Two quarter-turn latches hold a cabinet door shut. They are mounted on the frame beside the door, and the frame is sheet only 1.9 mm thick. Design what goes between latch and frame.

Datum: the frame's outer face. The shut door's outer face stands 6.35 mm in front of it, and the latch's base must be level with that, or its cam won't bear properly on the door. The latch body is 24 x 56 mm and 8 mm thick at its two M4 x 12 screws, which are 40 mm apart, one above the other. Between the door's edge and the cabinet's corner there are 51 mm.

Loads are the push of a foam seal and a firm hand on the latch. The back of the frame can't be reached once the cabinet is fitted out. 240 a year.

This pad does two jobs: it lifts the latch level with the door, and it gives the screws something to bite on. Both point to the same plate. At 6.35 mm it matches the door's face exactly, with no shim.

The screws pass through 8 mm of latch and stand out 4 mm. In the pad that makes almost six turns of M4 thread; the 1.9 mm frame alone would offer fewer than three. The threads are tapped in the pad, 20 mm above and below its centre, so nobody has to reach behind the frame.

At 40 x 70 mm it shows a border of 7 to 8 mm round the latch, where a weld can run without touching it, and it fits the 51 mm strip beside the door. It is cut by laser from S235, then drilled and tapped.

CAD program (CadQuery, mm):

```python
"""Lock pad."""

import cadquery as cq

T6 = 6.35
LOCK_SCREWS = (-20, 20)
DOOR_PAD = (40, 70)

result = (
    cq.Workplane("XY")
    .rect(*DOOR_PAD)
    .pushPoints([(0, y) for y in LOCK_SCREWS])
    .circle(4 / 2)
    .extrude(T6)
)
```
